At the front of a glass lifter's boom, two side plates reach forward from a square tube to the pin on which the pane tilts. Design the piece that ties them together from below.

- Side plates: inner faces 140 mm apart.
- Tube: 140 mm square, ending 345 mm behind the tilt pin. Its underside is 32 mm below the pin's axis, and the tie lies against it.
- A pane slewed to one side twists the nose with about 3 kN m.
- The tilting head swings between and below the side plates. At the tie's level it reaches up to 58 mm behind the pin.
- Above the tie, the tilt linkage's rocker turns on a pin 213 mm behind the tilt pin and 15 mm higher. Its round end, 92 mm across, comes down to 31 mm below the tilt pin's axis.
- At least 30 mm of side plate reaches below the tube.
- Outdoors; 200 a year.

The twist tries to bend one side plate up and the other down. A flat plate between them, joined along both edges, makes them act together as a channel; separate cross bars would tie them only at points.

It is a plain rectangle of S355, 140 mm wide and 345 mm long, cut by laser. The rear 100 mm lie under the tube and carry the load into it along a lap, not just at the tube's end. The front edge stops 100 mm short of the tilt pin, 42 mm clear of the head.

At 7.94 mm thick, it leaves more than 20 mm of side plate below it, which is room for a fillet weld from underneath. The weld belongs there, because the rocker turns only 1 mm above the plate; that gap is checked with the plate tacked, while it can still be moved, and again after welding, which can shift the plate by as much. Its straight edges need no preparation and there are no holes.

The part in build123d (millimetres):

```python
"""Nose floor. X runs forward from the boom's pivot, with the tilt pin at 1905; Z runs up from the plate's underside, and the tube lies on its top."""

import math
from build123d import *

T8 = 7.94
INNER = 140
INNER_FRONT = 1560
NOSE_IN = INNER / 2
TILT_PIN = (1905, 127)


def outline(*corners, bevel=False):
    """A face through corners (x, y), or (x, y, radius) where they are rounded or bevelled."""
    points, ends = [Vector(*c[:2]) for c in corners], []
    for k, corner in enumerate(corners):
        here, size = points[k], corner[2] if len(corner) > 2 else 0
        back, on = (points[k - 1] - here).normalized(), (points[(k + 1) % len(points)] - here).normalized()
        half = math.radians(back.get_angle(on) / 2)
        leg = size if bevel else size / math.tan(half)
        middle = here + (back + on).normalized() * (size / math.sin(half) - size) if size and not bevel else None
        ends.append((here + back * leg, middle, here + on * leg))
    edges = []
    for (a, middle, b), (after, _, _) in zip(ends, ends[1:] + ends[:1]):
        if (a - b).length > 1e-6:
            edges.append(Edge.make_three_point_arc(a, middle, b) if middle else Edge.make_line(a, b))
        if (b - after).length > 1e-6:
            edges.append(Edge.make_line(b, after))
    face = Face(Wire(edges))
    return face if face.normal_at().Z > 0 else -face


def oblong(x0, x1, y0, y1, radius=0):
    return outline((x0, y0, radius), (x1, y0, radius), (x1, y1, radius), (x0, y1, radius))


with BuildPart() as part:
    extrude(oblong(INNER_FRONT - 100, TILT_PIN[0] - 100, -NOSE_IN, NOSE_IN), T8)

result = part.part
```
